We need 60,000 a year of the piece that carries both rear rotors of a toy quadcopter and swings by hand from level to 85° raised. It gets wet and is dropped. Datum: middle of the hinge axis, rotors level; x left, y aft, z up.

- Motors, 7 × 20 mm: upright at x ±41.5, y 0, tops at z −1.7. Propellers of 55 mm, 0.34 N lift each, need side guards.
- Motor cups meet the housings at z −12.5, with three 2.2 mm hooks at 120° catching at z −7.7.
- Bearing: 6.6 mm bore along x, 15 mm wide.
- Detent: a sprung plunger below the axis pushes up with 15.7 N. Its roof has 15° slopes and its ridge rests 3.6 mm below the axis. It must press the frame home at both ends.
- Stops: level, a deck underside at z −1.2, x ±13.5, 19 to 21 mm forward; raised, an upright face 0.3 mm aft of the axis, up to 13 mm above it.
- Motor leads pass into the body through the hinge.

Both rotors have to tilt together, so guards, pods, bridge and shaft are one ABS injection moulding, drawn along the rotor axes. The bridge is a box open below, with 1.4 mm cross walls, which is stiff for its mass.

The journals are 6.4 mm, and collars 15.4 mm apart leave 0.2 mm of end play a side. Between the journals the shaft is cut back to a tie beside the axis. The leads leave there on the axis itself, so the swing only twists them.

The cam has a 0.8 mm tip on a 5 mm radius. At each end it stands 42.5° from straight down, on a slope of the plunger, 3.38 mm beside the axis and 3.69 mm below it. That gives 15.7 × 3.38 + 4.2 × 3.69 = 69 N mm toward the stop. Two lugs reach 21 mm forward to meet the deck when level, and a buffer on the bridge meets the upright face when raised.

CAD program (FreeCAD, mm):

```python
"""Rear frame."""

import math

import FreeCAD as App
import Part
from FreeCAD import Vector

DRAFT = 1
SHUT_OFF = 3
REAR_X = 41.5
HINGE_Y, HINGE_Z, TILT = 78, -4.5, 85
REAR_SPOKE = 184
RING_R, RING_H, RING_FOOT_R, THROAT_R, THROAT_Z, LIP_R = 33, 9, 32.1, 30.85, -6, 0.9
THIN_SPOKES, PAD_ARC, PAD_DEPTH = (120, 240), 14, 0.6
SPOKE_Z, SPOKE_W, SPOKE_H, GROOVE_W = -13.5, 3, 2.9, 1.3
SPOKE_BLEND = [(4.8, 1.25), (7.5, 1.05), (11, 1), (18, 1), (25, 1), (28.5, 1.08), (31.4, 1.4)]  # radius, swell: the thin spokes blend into pod and ring
REAR_ARM = [(4.8, -10.6, -15.2, 3.5), (11, -9.8, -14.8, 3.5), (18, -8.4, -13.6, 3.5), (25, -6.4, -12.2, 3.7), (31.4, -3.6, -11, 4.7)]  # radius, top, bottom, width
GROOVE_ROOF, NIB_AT, NIB = 1.6, (9, 18, 27), 0.15  # pairs of nibs grip the twisted leads in their groove
POD_R, POD_TOP, POD_JOINT, POD_BORE_R, POD_EYE_D = 5.7, -5, -17, 4.5, 4.4
HOOK_ANGLES = (60, 180, 300)
HOOK_W = 2.2
CATCH_Z = -12.3
COLLAR_D, SEAT_D, SEAT_TOP, SEAT_FOOT, POD_RIBS = 7.1, 6.9, -10.4, -15.2, (95, 215, 335)  # the closed collar only centres the 7 mm can; three ribs grip it where the pod is slit
MOTOR_TOP = -6.2
DECK_Z = HINGE_Z
DECK_T = 1.2
JOURNAL_R = 3.2
HOOD_X = 7.5
COLLAR_X = 7.7
HINGE_COLLAR_R = JOURNAL_R + 1
LEAD_X, TIE_Y = 4.5, 0.7  # the leads leave the journals on the axis, where the shaft is cut back to a tie, so that the swing twists them and does not pull them
CAM_R = 5
CAM_TIP_R = 0.8
CAM_W = 3.4
LUG_X, LUG_W, LUG_REACH = 13.5, 2.4, 21  # in flight a lug on each rear ring lies up against the deck
BUFFER_W, BUFFER_REACH, BUFFER_Y = 2.4, (10.7, 12.7), HINGE_Y + 0.3  # raised, a buffer on the bridge lies against a rib on the canopy's tail
BRIDGE_FRONT, BRIDGE_PLATE, BRIDGE_END, BRIDGE_DEPTH, BRIDGE_TOP, BRIDGE_WALL = -5.4, 6, 13, 6.6, -0.1, 1.4
BRIDGE = [(-11.2, BRIDGE_FRONT), (11.2, BRIDGE_FRONT), (13.8, BRIDGE_END), (-13.8, BRIDGE_END)]
BRIDGE_GUSSET = (140, 50, 3)  # first angle, arc, depth below the ring

ORIGIN, X_AXIS, Y_AXIS, Z_AXIS = Vector(0, 0, 0), Vector(1, 0, 0), Vector(0, 1, 0), Vector(0, 0, 1)
XY = App.Rotation()
XZ = App.Rotation(X_AXIS, 90)  # normal -y
YZ = App.Rotation(Vector(1, 1, 1), 120)  # normal +x


def tan(degrees):
    return math.tan(math.radians(degrees))


def polar(r, degrees):
    return r * math.cos(math.radians(degrees)), r * math.sin(math.radians(degrees))


def both_sides(half):
    return [*half, *((-x, y) for x, y in reversed(half))]


def rectangle(x, y, w, l):
    return [(x - w / 2, y - l / 2), (x + w / 2, y - l / 2), (x + w / 2, y + l / 2), (x - w / 2, y + l / 2)]


def inset(points, by):
    """The polygon with every side moved inward."""
    area = sum(a[0] * b[1] - a[1] * b[0] for a, b in zip(points, points[1:] + points[:1]))
    moved = []
    for before, here, after in zip(points[-1:] + points[:-1], points, points[1:] + points[:1]):
        u = (Vector(*here) - Vector(*before)).normalize()
        v = (Vector(*after) - Vector(*here)).normalize()
        step = Vector(-u.y - v.y, u.x + v.x, 0) * (math.copysign(1, area) * by / (1 + u.dot(v)))
        moved.append((here[0] + step.x, here[1] + step.y))
    return moved


def lines(points):
    """Straight edges from point to point."""
    return [Part.LineSegment(a, b).toShape() for a, b in zip(points, points[1:])]


def tangent_arc(start, end, tangent):
    """An arc that leaves start along the tangent."""
    way, chord = Vector(tangent).normalize(), end - start
    length = chord.Length
    along = chord * (1 / length)
    middle = start + (way + along) * (length / (2 * (1 + way.dot(along))))
    return Part.Arc(start, middle, end).toShape()


def spline(points, first, last):
    """A cubic spline through the points, one unit of parameter apart, with the given end derivatives."""
    weights, rests = [0], [first]
    for before, after in zip(points, points[2:]):
        weight = 1 / (4 - weights[-1])
        rests.append(((after - before) * 3 - rests[-1]) * weight)
        weights.append(weight)
    slopes = [last]
    for weight, rest in zip(reversed(weights), reversed(rests)):
        slopes = [rest - slopes[0] * weight, *slopes]
    spans = len(points) - 1
    poles = [points[0], points[0] + first * (1 / 3)]
    for i in range(1, spans):
        poles.append(points[i] * 2 - points[i + 1] + (slopes[i] * 2 + slopes[i + 1]) * (1 / 3))
    poles += [points[-1] - last * (1 / 3), points[-1]]
    curve = Part.BSplineCurve()
    curve.buildFromPolesMultsKnots(poles, [4] + [1] * (spans - 1) + [4], [float(k) for k in range(spans + 1)], False, 3)
    return curve.toShape()


def outline(points, level, plane=XY):
    corners = [plane.multVec(Vector(u, v, level)) for u, v in points]
    return Part.Wire(lines(corners + corners[:1]))


def tapered(points, z0, z1, draft=DRAFT, plane=XY):
    """A prism that has the outline at z0 and narrows toward z1 by the draft."""
    lean = abs(z1 - z0) * tan(draft)
    if not draft:
        return Part.Face(outline(points, z0, plane)).extrude(plane.multVec(Vector(0, 0, z1 - z0)))
    return Part.makeLoft([outline(points, z0, plane), outline(inset(points, lean), z1, plane)], True, True)


def across(points, half):
    """A side outline (y, z), drawn out to both sides."""
    return tapered(points, -half, half, 0, plane=YZ)


def pin(at, d, z0, z1, draft):
    """An upright round of diameter d at z0 that narrows toward z1."""
    high = abs(z1 - z0)
    return Part.makeCone(d / 2, d / 2 - high * tan(draft), high, Vector(*at, z0), Vector(0, 0, z1 - z0))


def rod(r, x0, x1, y, z):
    return Part.makeCylinder(r, x1 - x0).rotated(ORIGIN, Y_AXIS, 90).translated(Vector(x0, y, z))


def turned(points):
    """A half section (r, z), turned about z."""
    corners = [Vector(r, 0, z) for r, z in points]
    return Part.Face(Part.Wire(lines(corners + corners[:1]))).revolve(ORIGIN, Z_AXIS, 360)


def pair(shape):
    return [shape, shape.mirror(ORIGIN, X_AXIS)]


def around(shape, angles):
    return [shape.rotated(ORIGIN, Z_AXIS, a) for a in angles]


def section(x, y0, y1, z0, z1):
    """The full oval across X at x."""
    y, half, mid, edges, power = (y0 + y1) / 2, (y1 - y0) / 2, (z0 + z1) / 2, [], 2.2
    for high in (z1 - mid, z0 - mid):
        lean = min(tan(2) * abs(high), 0.6 * half)
        turns = [k * math.pi / 100 for k in range(101)]
        rise = [abs(math.sin(t)) ** (2 / power) if 0 < k < 100 else 0 for k, t in enumerate(turns)]
        fine = [Vector(x, y + (half - lean * r) * math.copysign(abs(math.cos(t)) ** (2 / power), math.cos(t)), mid + high * r) for t, r in zip(turns, rise)]
        run = [0]
        for a, b in zip(fine, fine[1:]):
            run.append(run[-1] + (b - a).Length)
        points = [fine[0]]
        for k in range(1, 8):
            s = run[-1] * k / 8
            i = sum(d <= s for d in run) - 1
            points.append(fine[i] + (fine[i + 1] - fine[i]) * ((s - run[i]) / (run[i + 1] - run[i])))
        points.append(fine[-1])
        ways = [Vector(0, -lean, way * high).normalize() * (run[-1] / 8) for way in (1, -1)]
        edges.append(spline(points, *ways))
    return Part.Wire(edges)


def spoke_z(r):
    """Height of the spokes' middle line, which is also the parting line."""
    return SPOKE_Z + (THROAT_Z - SPOKE_Z) * (max(r - POD_R, 0) / (THROAT_R - POD_R)) ** 2


def arm_groove():
    """The way for the motor leads under the thick spoke, from the pod's bore out through the ring."""
    roof = [(r, top - GROOVE_ROOF) for r, top, *_ in REAR_ARM]
    end, half = roof[-1][0] + 0.2, GROOVE_W / 2
    side = [(3.8, POD_JOINT - 1), (3.8, roof[0][1]), *roof[1:], (end, roof[-1][1]), (end, POD_JOINT - 1)]
    wall = [(0, half), *((r + along, half - NIB * (not along)) for r in NIB_AT for along in (-0.8, 0, 0.8)), (40, half)]
    plan = [*wall, *((x, -y) for x, y in reversed(wall))]
    return tapered(side, -2, 2, 0, plane=XZ).common(tapered(plan, -4, POD_JOINT - 2, -0.6))


def hook_room():
    """Where a hook of the motor cup enters the pod."""
    return Part.makeLoft([outline(rectangle(4.7, 0, 2.6, HOOK_W + 0.7), POD_JOINT - 0.5), outline(rectangle(4.5, 0, 2.2, HOOK_W + 0.3), CATCH_Z + 2.9)], True, True)


def barb_room():
    return tapered(rectangle(6.6, 0, 1.9, HOOK_W + 0.3), CATCH_Z, POD_TOP, -0.6)


def pod_window():
    return tapered(rectangle(4, 0, 1.8, 2.2), MOTOR_TOP - 1.1, POD_TOP + 1, -SHUT_OFF)


def skirt(first, arc, depth):
    """A stretch over which the ring's wall runs on below its foot."""
    inner, outer = THROAT_R + 0.06, RING_FOOT_R - 0.1
    side = [(inner, -RING_H), (outer, -RING_H), (outer - 0.03, -RING_H - depth), (inner + 0.03, -RING_H - depth)]
    return Part.Face(outline(side, 0, XZ)).revolve(ORIGIN, Z_AXIS, arc).rotated(ORIGIN, Z_AXIS, first)


def duct():
    """Guard ring, three spokes and the cap of the motor pod; the thick spoke lies along +x."""
    crest = polar(LIP_R, 155)
    crest = Vector(RING_R - LIP_R + crest[0], 0, crest[1] - LIP_R)
    throat, waist = Vector(THROAT_R, 0, THROAT_Z), Vector(RING_FOOT_R + 0.1, 0, -3.4)
    shoulder, brim = Vector(RING_R - 0.05, 0, -1.6), Vector(RING_R, 0, -LIP_R)
    ring = Part.Wire([
        *lines([throat, Vector(THROAT_R + 0.06, 0, -RING_H), Vector(RING_FOOT_R - 0.1, 0, -RING_H), waist]),
        tangent_arc(waist, shoulder, Vector(0.1, 0, 1)),
        Part.LineSegment(shoulder, brim).toShape(),
        Part.Arc(brim, Vector(RING_R - LIP_R, 0, 0), crest).toShape(),
        tangent_arc(throat, crest, Vector(0.03, 0, 1)),
    ])
    part = Part.Face(ring).revolve(ORIGIN, Z_AXIS, 360)

    top, edge = Vector(POD_R - 1.6, 0, POD_TOP), Vector(POD_R - 0.15, 0, POD_TOP - 1.8)
    chord = edge - top
    sagitta = 2 - math.sqrt(2 ** 2 - (chord.Length / 2) ** 2)
    bulge = (top + edge) * 0.5 + Vector(-chord.z, 0, chord.x).normalize() * sagitta
    pod = Part.Wire([
        *lines([top, Vector(0, 0, POD_TOP), Vector(0, 0, POD_JOINT), Vector(POD_R - 0.1, 0, POD_JOINT), Vector(POD_R, 0, SPOKE_Z), edge]),
        Part.Arc(edge, bulge, top).toShape(),
    ])
    part = part.fuse(Part.Face(pod).revolve(ORIGIN, Z_AXIS, 360))

    thin = Part.makeLoft([section(r, -swell * SPOKE_W / 2, swell * SPOKE_W / 2, spoke_z(r) - SPOKE_H / 2, spoke_z(r) + SPOKE_H / 2) for r, swell in SPOKE_BLEND], True, False, False, 8)
    part = part.fuse([*around(thin, THIN_SPOKES), *(skirt(a - PAD_ARC / 2, PAD_ARC, PAD_DEPTH) for a in THIN_SPOKES)])
    arm = [outline(both_sides([(w / 2 - 0.06, bottom), (w / 2 + 0.05, spoke_z(r)), (w / 2 - 0.08, top - 0.6), (w / 2 - 0.7, top)]), r, YZ) for r, top, bottom, w in REAR_ARM]
    part = part.fuse(Part.makeLoft(arm, True, False, False, 8))
    latch_frame = tapered(rectangle(5.8, 0, 1.9, HOOK_W + 2.2), SPOKE_Z, CATCH_Z + 3.6).cut(tapered([(6.9, CATCH_Z), (5.9, CATCH_Z + 4.2), (8, CATCH_Z + 4.2)], -3, 3, 0, plane=XZ))
    part = part.fuse(around(latch_frame, HOOK_ANGLES))
    seat, collar = SEAT_D / 2, COLLAR_D / 2
    bore = turned([(0, POD_TOP + 1), (POD_EYE_D / 2, POD_TOP + 1), (POD_EYE_D / 2, MOTOR_TOP), (collar, MOTOR_TOP), (collar + 0.03, MOTOR_TOP - 2.5),
                   (POD_BORE_R - 0.15, MOTOR_TOP - 4.2), (POD_BORE_R, POD_JOINT - 1), (0, POD_JOINT - 1)])
    ribs = turned([(seat, SEAT_TOP), (collar + 0.08, MOTOR_TOP - 2.2), (POD_R, MOTOR_TOP - 2.2), (POD_R, POD_JOINT + 0.3), (POD_BORE_R + 0.3, POD_JOINT + 0.3), (seat, SEAT_FOOT)])
    strips = around(tapered(rectangle(4, 0, 2, 1.3), MOTOR_TOP, POD_JOINT, 0.6), POD_RIBS)
    part = part.cut(bore.cut([ribs.common(strip) for strip in strips]))
    part = part.cut([*around(hook_room(), HOOK_ANGLES), arm_groove()])
    part = part.cut([*around(barb_room(), HOOK_ANGLES), *around(pod_window(), (0, 120, 240))])
    return part.removeSplitter()


def lip_fill(at, foot=DECK_Z - 0.5):
    """Fills the ring under its lip where a plate joins it."""
    return turned([(RING_FOOT_R - 0.4, foot), (RING_R + 0.12, foot), (RING_R + 0.05, -1.2), (RING_FOOT_R - 0.3, -1.2)]).translated(Vector(*at))


REAR_DUCTS = [App.Placement(Vector(REAR_X, 0, -HINGE_Z), App.Rotation(Z_AXIS, REAR_SPOKE)),
              App.Placement(Vector(-REAR_X, 0, -HINGE_Z), App.Rotation(Z_AXIS, 180 - REAR_SPOKE))]


def bridge_space():
    """Over the bridge that ties the rear rings; sizes from the hinge axis."""
    return tapered(BRIDGE, BRIDGE_TOP, 8, -SHUT_OFF)


def shaft_grooves():
    """From the thick spoke up to the axis, and along it through the journal."""
    r, top, *_ = REAR_ARM[-1]
    x, y = polar(r - 0.2, REAR_SPOKE)
    x, half, low = REAR_X + x, GROOVE_W / 2 + 0.1, -BRIDGE_DEPTH - 2
    plan = [(LEAD_X - 0.3, -0.1 - half), (x, y - half), (x, y + half), (LEAD_X - 0.3, -0.1 + half)]
    side = [(0, low), (0, 0.45), (HOOD_X, 0.45), (x + 1, top - GROOVE_ROOF - HINGE_Z - 0.3), (x + 1, low)]
    return pair(tapered(plan, 1, low, -0.6).common(tapered(side, -6, 6, 0, plane=XZ)))


CAM_TIP = polar(CAM_R, -90 - TILT / 2)


def cam_lobe():
    """One rounded tip between two flanks that fall away from the plunger at both stops; sizes from the hinge axis."""
    tip, roots, touch = Vector(*CAM_TIP), (Vector(TIE_Y + 0.3, 1.8), Vector(TIE_Y + 0.3, -2.7)), []
    for root, hand in zip(roots, (1, -1)):
        reach = root - tip
        touch.append(tip + Vector(*polar(CAM_TIP_R, math.degrees(math.atan2(reach.y, reach.x) + hand * math.acos(CAM_TIP_R / reach.Length)))))
    *flanks, nose = [Vector(-CAM_W / 2, p.x, p.y) for p in (touch[0], *roots, touch[1], tip * (1 + CAM_TIP_R / CAM_R))]
    profile = Part.Wire([*lines(flanks), Part.Arc(flanks[-1], nose, flanks[0]).toShape()])
    return Part.Face(profile).extrude(Vector(CAM_W, 0, 0))


def lug_plan(grow=0.0):
    """From the wall of the left rear ring forward."""
    inner, outer = LUG_X - LUG_W / 2 - grow, LUG_X + LUG_W / 2 + grow
    root = [-math.sqrt((THROAT_R + 0.6) ** 2 - (REAR_X - x) ** 2) for x in (inner, outer)]
    return [(inner, -LUG_REACH - grow), (outer, -LUG_REACH - grow), (outer, root[1]), (inner, root[0])]


def lug_space():
    """Over the left lug."""
    return tapered(lug_plan(0.3), -DECK_T - 0.2, 8, -SHUT_OFF)


def rear_discs(r, z0, z1):
    return pair(pin((REAR_X, 0), 2 * r, z0, z1, DRAFT))


def make_rear_frame():
    """Both rear ducts on their cross-shaft, level; the origin lies on the hinge axis."""
    foot = -BRIDGE_DEPTH - 1
    # the bridge is a box, open below, whose side walls follow the rings
    part = tapered(BRIDGE, BRIDGE_TOP, -BRIDGE_DEPTH)
    part = part.cut(rear_discs(THROAT_R + 0.4, foot, 1))
    for y0, y1, top in ((BRIDGE_FRONT - 1, BRIDGE_PLATE, 1), (BRIDGE_PLATE + BRIDGE_WALL, BRIDGE_END - BRIDGE_WALL, BRIDGE_TOP - 1.2)):
        part = part.cut(tapered(rectangle(0, (y0 + y1) / 2, 30, y1 - y0), top, foot, -0.6).cut(rear_discs(RING_R + 0.05, 2, foot - 1)))
    part = part.fuse([lip_fill((s * REAR_X, 0, -HINGE_Z)).common(bridge_space()) for s in (1, -1)])
    rear_duct = duct()
    part = part.fuse([rear_duct.transformed(place.toMatrix()) for place in REAR_DUCTS])
    run_out = across([(BRIDGE_END - 1, -4), (BRIDGE_END - 1, 0.1 - BRIDGE_DEPTH), (BRIDGE_END, 0.1 - BRIDGE_DEPTH), (BRIDGE_END + 6, -4)], 20)
    part = part.fuse(pair(skirt(*BRIDGE_GUSSET).translated(Vector(REAR_X, 0, -HINGE_Z)).common(run_out)))  # gussets
    # cross-shaft with its collars and cam, and the cheeks that tie it to the bridge
    part = part.fuse([rod(JOURNAL_R, -COLLAR_X, COLLAR_X, 0, 0), *(rod(HINGE_COLLAR_R, x, x + 2, 0, 0) for x in (COLLAR_X, -COLLAR_X - 2))])
    part = part.cut(across(rectangle(TIE_Y - 3, 0, 6, 10), LEAD_X))
    part = part.fuse(cam_lobe())
    cheek = [(COLLAR_X + 0.1, 0.4), (COLLAR_X + 2, 0.4), (COLLAR_X + 2.4, BRIDGE_PLATE + 0.5), (COLLAR_X - 1.2, BRIDGE_PLATE + 0.5), (COLLAR_X + 0.1, BRIDGE_PLATE - 0.6)]
    part = part.fuse(pair(tapered(cheek, BRIDGE_TOP - 0.05, 0.05 - BRIDGE_DEPTH, 0.6)))
    # stops
    part = part.fuse([*pair(tapered(lug_plan(), -DECK_T, -RING_H - HINGE_Z)),
                      *pair(lip_fill((REAR_X, 0, -HINGE_Z), DECK_Z - DECK_T - 0.5).common(lug_space()))])
    c, s = polar(1, TILT)
    side = [(BUFFER_REACH[0] - 1, -0.5), *((reach, (HINGE_Y - BUFFER_Y + reach * c) / s) for reach in BUFFER_REACH), (BUFFER_REACH[1] + 0.1, -0.5)]
    part = part.fuse(across(side, BUFFER_W / 2 + 0.5))
    # ways for the motor leads
    groove = arm_groove()
    part = part.cut([*shaft_grooves(), *(groove.transformed(place.toMatrix()) for place in REAR_DUCTS)])
    return part.removeSplitter()


result = make_rear_frame()
Part.show(result)
```
